A drag brake sits under the middle of a welding table, and its lever is outside the cradle. This part links them: the user turns the lever, and the brake ring's two ears are drawn together.

Distances are from the spindle's axis, toward the lever. The far ear is tapped M6 from -18 to -2.8 mm. The near ear has a 6.2 mm hole and, at +9 mm, a flat seat inside an 8.5 mm counterbore that is open outward. The cradle's end plate stands from 229 to 241 mm, with an 8.4 mm hole. The bought lever has an M6 thread 10 mm deep and a 45 mm arm; its face belongs at 266 mm.

Allow for 100 N on the lever. Two turns open must be the limit, so that nobody unscrews the brake completely. One per machine, 200 yearly.

8 mm bar passes the end plate and fits the counterbore. Both ends are turned down to M6. At the ring, the 8 mm shoulder pushes on the near ear while the thread pulls the far one. That shoulder is left sharp, because only a narrow ring of it bears.

The thread reliefs, 4.4 mm across, are the weakest places. 100 N on 45 mm is 4.5 N·m, which gives about 270 MPa of shear in the relief next to the lever. Mild steel would yield, so I use 42CrMo4 bar bought quenched and tempered. It needs no heat treatment after machining, only blackening.

A groove for a clip is cut just inside the end plate. The clip meets the plate after 2 mm of travel, which is two turns of M6. The second shoulder, at 266 mm, sets the lever's place. Both threads are right-handed, so opening the brake would unscrew the lever from the rod. High-strength threadlocker holds it there.

The model, in OpenSCAD:

```openscad
// Brake rod.

$fn = 96;

EDGE = 0.5;  // lead-in chamfer
SPAN = 495;  // between the frame's side plates; the cradle hangs between them, with SIDE_GAP at each end
SIDE_GAP = 6.5;
END_T = 12;
ROD_D = 8;
THREAD_D = 6;
ROD_END = 266;  // where the lever's face sits
LEVER_THREAD_L = 8;  // the length of the M6 end that goes into it
ROD_THREAD_L = 22;
ROD_SHOULDER = 9;
ROD_FLOAT = 2;  // its clip keeps the rod from being screwed right out
E_CLIP = [7, 14, 0.9];  // DIN 6799: groove, outside, thickness
RELIEF_D = 4.4;
RELIEF_L = 2;

SIDE_IN = SPAN / 2;
CRADLE_HALF = SIDE_IN - SIDE_GAP;
ROD_START = ROD_SHOULDER - ROD_THREAD_L;
ROD_TIP = ROD_END + LEVER_THREAD_L;
GROOVE_END = CRADLE_HALF - END_T - ROD_FLOAT;
GROOVE_START = GROOVE_END - E_CLIP[2] - 0.05;

// The section to revolve about Z, as points [r, z]
module half_section() {
    polygon([
        [0, ROD_START],
        [THREAD_D / 2 - EDGE, ROD_START],
        [THREAD_D / 2, ROD_START + EDGE],

        // thread relief, up to the shoulder
        [THREAD_D / 2, ROD_SHOULDER - RELIEF_L],
        [RELIEF_D / 2, ROD_SHOULDER - RELIEF_L],
        [RELIEF_D / 2, ROD_SHOULDER],
        [ROD_D / 2, ROD_SHOULDER],  // sharp shoulders bear on all their width

        // clip groove
        [ROD_D / 2, GROOVE_START],
        [E_CLIP[0] / 2, GROOVE_START],
        [E_CLIP[0] / 2, GROOVE_END],
        [ROD_D / 2, GROOVE_END],

        // lever end, with its thread relief
        [ROD_D / 2, ROD_END],
        [RELIEF_D / 2, ROD_END],
        [RELIEF_D / 2, ROD_END + RELIEF_L],
        [THREAD_D / 2, ROD_END + RELIEF_L],
        [THREAD_D / 2, ROD_TIP - EDGE],
        [THREAD_D / 2 - EDGE, ROD_TIP],
        [0, ROD_TIP]
    ]);
}

module rod() {
    rotate_extrude() half_section();
}

rod();
```
